Shield for one rotor of a 34 g indoor quadcopter, also a landing foot; 400,000 a year, sold as a spare.
Datum: motor axis, ground z = 0, arm coming from −x, mm.
- Pushes onto the motor pod from below without tools: 7.9 diameter, lower end z 3.1. Barbs at ±y, 0.8 wide, 0.3 proud, peak at z 5.2. A lug at +x blocks anything above z 7.6.
- Arm 5.5 wide, underside z 5.2; it may fix the guard's direction.
- Motor's lower face, z 3.2, 6.0 across, needs backing.
- Two 0.6 leads leave that face, loop down to z 1.4 and rise into the arm at x −4.6. Cover them.
- Rotor blades: radius 21.7, z 20.7 to 24.3. Shield their outer side against brushing.
- With the arms folded, a mirrored guard lies beyond a line 17.6 from the axis, which runs 3° away from the arm. Stay inside it.
- Nothing above z 30, or beyond radius 32.

The folded neighbour rules out a closed ring, so I shield only the outer side: a rail over 80°, 25.9 mm inside radius and 1 mm thick, on two struts at ±26°. The struts run out under the rotor and rise about 3.5 mm outside the blade tips. They taper from 2.3 mm deep at the cup to 1.5 mm at the rail, since bending grows toward the cup. They stop a brush, not a hard crash.

Nylon 6 lets the cup spring over the barbs. Its bore is 7.82 mm on a 7.9 mm pod, and a slit across cup and foot gives it room to open; the barbs catch under the slit's ends. A notch round the arm stops it turning.

The cup's floor lies 0.1 mm under the motor. The hollow foot below it holds the lead loop and, on the rear arms, lands on the ground, and a small duct takes the leads up to the arm. The loop's underside hangs to z 1.1, so a duct that started at the cup's underside, z 2.4, would leave it bare by up to 1.3 mm beside the foot, and an open foot would bare it from below. The duct's walls therefore go down to z 0, and a floor 0.6 mm thick closes duct and foot, which leaves 0.5 mm under the leads. Only the slit runs through the floor, just beside the leads. Duct and foot are cored from above. The strut tops are flat, so the mould parts along them.

CAD program (FreeCAD, mm):

```python
"""Guard. About the motor's axis; the rail lies on +x. The cup's floor backs the motor, and its foot takes the landing."""

import math
import FreeCAD as App
import Part
from FreeCAD import Vector

DRAFT = 1.0
FINE_DRAFT = 0.6
SHUT_DRAFT = 3.0
PLAY = 0.15
EDGE_R = 0.4
ARM_Z = 5.2
ARM_W = 5.5
POD_SEAT_D = 7.9
POD_Z = 3.1
CUP_D = 9.7
CUP_Z = (2.4, 7.5)
CUP_PRESS = 0.08
CUP_SLIT_Z = 5.7
CUP_SLIT_W = 1.1
CUP_FOOT_D = 6.4
CUP_FOOT_BORE = 4.9
CUP_FOOT_FLOOR = 0.6  # it closes foot and duct under the motor leads
DUCT_R = 6.0
DUCT_W = 3.6
DUCT_BORE = 1.8
STRUT_ANGLE = 26.0
STRUT_W = 2.1
STRUT_DEPTHS = (2.3, 2.2, 2.0, 1.9, 1.8, 1.8, 1.7, 1.6, 1.5, 1.5, 1.5)  # at even steps from cup to rail
STRUT_PATH = ((4.3, 6.8), (7.9, 6.8), (23.3, 11.7), (25.9, 27.3))
STRUT_BEND_R = 7.0
RAIL_R = (25.9, 28.2)
RAIL_END_W = 1.8
RAIL_ANGLE = 40.0
RAIL_Z = (25.5, 26.5)
SIDES = (1, -1)


def polar(radius, angle):
    return Vector(radius * math.cos(math.radians(angle)), radius * math.sin(math.radians(angle)), RAIL_Z[0])


def lean(height, angle):
    return height * math.tan(math.radians(angle))


def tub(low_radius, high_radius, z, height):
    """A cone standing at z, its lower edge rounded."""
    cone = Part.makeCone(low_radius, high_radius, height, Vector(0, 0, z))
    return cone.makeFillet(EDGE_R, [e for e in cone.Edges if e.BoundBox.ZMax < z + 0.01])


def rounded_line(points, radius):
    """The edges of a polyline whose inner corners are rounded."""
    edges = []
    start = points[0]
    for before, corner, after in zip(points, points[1:], points[2:]):
        back = (before - corner).normalize()
        ahead = (after - corner).normalize()
        half = back.getAngle(ahead) / 2
        reach = radius / math.tan(half)
        middle = corner + (back + ahead).normalize() * (radius / math.sin(half) - radius)
        finish = corner + ahead * reach
        tangent_point = corner + back * reach
        edges.append(Part.LineSegment(start, tangent_point).toShape())
        edges.append(Part.Arc(tangent_point, middle, finish).toShape())
        start = finish
    edges.append(Part.LineSegment(start, points[-1]).toShape())
    return edges


def strut_section(point, direction, depth):
    half = STRUT_W / 2
    across = Vector(0, 1, 0)
    up = direction.cross(across)
    corners = [point + across * x + up * y
               for x, y in ((-half, 0), (0.25 - half, -depth), (half - 0.25, -depth), (half, 0))]
    top = Part.LineSegment(corners[-1], corners[0]).toShape()
    return Part.Wire([top] + rounded_line(corners, 0.5))


def strut():
    """One strut along +x: flat on top, rounded underneath, and deeper toward the cup."""
    path = rounded_line([Vector(x, 0, z) for x, z in STRUT_PATH], STRUT_BEND_R)
    length = sum(edge.Length for edge in path)
    sections = []
    for k, depth in enumerate(STRUT_DEPTHS):
        distance = length * k / (len(STRUT_DEPTHS) - 1)
        for edge in path:
            if distance < edge.Length + 1e-6:
                break
            distance -= edge.Length
        u = edge.getParameterByLength(max(0.0, min(distance, edge.Length)))
        sections.append(strut_section(edge.valueAt(u), edge.tangentAt(u), depth))
    bar = Part.Wire(path).makePipeShell(sections, True, False)
    return bar.cut(Part.makeBox(40, 10, 10, Vector(0, -5, RAIL_Z[1])))


def cup_notch():
    """Where the arm's beam enters the cup and keeps it from turning."""
    depth = CUP_Z[1] - ARM_Z + PLAY
    low = ARM_W / 2 + PLAY
    high = low + lean(depth, SHUT_DRAFT)
    x, z = -8, CUP_Z[1] - depth
    section = Part.makePolygon([
        Vector(x, -low, z), Vector(x, low, z), Vector(x, high, CUP_Z[1]), Vector(x, -high, CUP_Z[1]), Vector(x, -low, z)])
    return Part.Face(section).extrude(Vector(6, 0, 0))


def duct_plan(x, z, length, width, radius):
    """The duct's outline, or that of its bore."""
    a, b = length / 2, width / 2
    points = ((a, 0), (a, b), (-a, b), (-a, -b), (a, -b), (a, 0))
    return Part.Wire(rounded_line([Vector(x + px, py, z) for px, py in points], radius))


def duct(x, z, length, width, radius, depth, angle):
    """The duct's outline carried downward, narrowing by the draft angle."""
    inset = lean(depth, angle)
    return Part.makeLoft([
        duct_plan(x, z, length, width, radius),
        duct_plan(x, z - depth, length - 2 * inset, width - 2 * inset, radius - inset)], True, True)


def cup_slit():
    """The slit across cup and foot, which lets the cup spring over the barbs."""
    low = (CUP_SLIT_W + 0.1) / 2
    high = low - lean(CUP_SLIT_Z, DRAFT)
    y = -(CUP_D + 2) / 2
    section = Part.makePolygon([
        Vector(-low, y, 0), Vector(low, y, 0), Vector(high, y, CUP_SLIT_Z), Vector(-high, y, CUP_SLIT_Z), Vector(-low, y, 0)])
    return Part.Face(section).extrude(Vector(0, CUP_D + 2, 0))


def rail():
    outer = RAIL_R[0] + RAIL_END_W
    end = RAIL_R[0] + RAIL_END_W / 2
    z = RAIL_Z[0]
    arcs = [
        Part.Arc(polar(RAIL_R[0], -RAIL_ANGLE), Vector(RAIL_R[0], 0, z), polar(RAIL_R[0], RAIL_ANGLE)),
        Part.Arc(polar(RAIL_R[0], RAIL_ANGLE), polar(end, RAIL_ANGLE + 1.5), polar(outer, RAIL_ANGLE)),
        Part.Arc(polar(outer, RAIL_ANGLE), Vector(RAIL_R[1], 0, z), polar(outer, -RAIL_ANGLE)),
        Part.Arc(polar(outer, -RAIL_ANGLE), polar(end, -RAIL_ANGLE - 1.5), polar(RAIL_R[0], -RAIL_ANGLE)),
    ]
    plan = Part.Face(Part.Wire([arc.toShape() for arc in arcs]))
    return plan.extrude(Vector(0, 0, RAIL_Z[1] - RAIL_Z[0]))


bore, foot = (POD_SEAT_D - CUP_PRESS) / 2, CUP_FOOT_D / 2
cup_depth = CUP_Z[1] - CUP_Z[0]
guard = tub(CUP_D / 2 - lean(cup_depth, DRAFT), CUP_D / 2, CUP_Z[0], cup_depth)
bar = strut()
guard = guard.fuse([
    tub(foot, foot + 0.25, 0, CUP_Z[0] - 0.4),
    Part.makeCone(foot + 0.25, foot + 0.6, 0.4, Vector(0, 0, CUP_Z[0] - 0.4)),
    # The duct covers the motor leads from the ground up to the arm
    duct(2.5 - DUCT_R, ARM_Z - PLAY, 5, DUCT_W, 1.2, ARM_Z - PLAY, DRAFT),
    rail(),
] + [bar.rotated(Vector(0, 0, 0), Vector(0, 0, 1), s * STRUT_ANGLE) for s in SIDES]).removeSplitter()

sink = 0.3 / math.tan(math.radians(30))
foot_depth = POD_Z - CUP_FOOT_FLOOR
for tool in (
    Part.makeCylinder(bore, CUP_Z[1] - POD_Z, Vector(0, 0, POD_Z)),
    Part.makeCone(bore, bore + 0.3, sink, Vector(0, 0, CUP_Z[1] - sink)),
    Part.makeCone(CUP_FOOT_BORE / 2 - lean(foot_depth, DRAFT), CUP_FOOT_BORE / 2, foot_depth, Vector(0, 0, CUP_FOOT_FLOOR)),
    cup_notch(),
    cup_slit(),
    # The duct's bore for the motor leads, cored from above down to the floor
    duct(3.4 - DUCT_R, ARM_Z, 5.1, DUCT_BORE + 0.1, 0.4, ARM_Z - CUP_FOOT_FLOOR, FINE_DRAFT),
):
    guard = guard.cut(tool)

result = guard.removeSplitter()
Part.show(result)
```
